- Job: gives a screw a firm thread in the frame beam of a wheeled robot.
- Beam: square steel tube 40 × 40 with a 3 mm wall. It may be drilled through, and is welded into a frame before the screws go in.
- Screws: M6, entering 10 to 11 mm from one face of the beam. Flat plates lie against the top and bottom faces.
- Load: the screw's own clamp force of about 9 kN. The arm's tower adds up to 500 N of pull a screw.
- Screw positions must match plates drilled separately, after the frame has been welded.
- Water may drip on the beam, and its inside can't be painted.
- 960 a year.

A 3 mm wall holds too few turns of an M6 thread, and 9 kN of clamping would dent it. So the bush passes right through the tube and is welded into both walls.

It is a 40 mm length of 14 mm round bar in S235, which welds to the beam without trouble. Sawing is all the shaping it needs. At 40 it ends level with both faces, so the welds have to be dressed flat for the plates.

The M6 thread is 14 deep, more than the 11 that any screw enters, and leaves 4 mm of steel round it. Its drilling stops at 17, so no water gets through the bush.

Drilling and tapping wait until the frame is welded. The thread then sits where the jig puts it, whatever the weld has pulled.

The part in FreeCAD (millimetres):

```python
"""Beam bush."""

import FreeCAD as App
import Part
from FreeCAD import Vector

TUBE = 40
BUSH_D = 14
PITCH = {2.5: 0.45, 3: 0.5, 4: 0.7, 5: 0.8, 6: 1, 8: 1.25, 10: 1.5}
TAP_DRILL = {2.5: 2.05, 3: 2.5, 4: 3.3, 5: 4.2, 6: 5, 8: 6.8, 10: 8.5}
DOWN = Vector(0, 0, -1)


def tapped(at, along, size, depth):
    """A blind tapped hole: the thread and its pilot."""
    thread = Part.makeCylinder(size / 2, depth, at, along)
    pilot = Part.makeCylinder(TAP_DRILL[size] / 2, depth + 3 * PITCH[size], at, along)
    return thread.fuse(pilot)


piece = Part.makeCylinder(BUSH_D / 2, TUBE, Vector(0, 0, -TUBE / 2))
piece = piece.cut(tapped(Vector(0, 0, TUBE / 2), DOWN, 6, 14))

result = piece.removeSplitter()
Part.show(result)
```
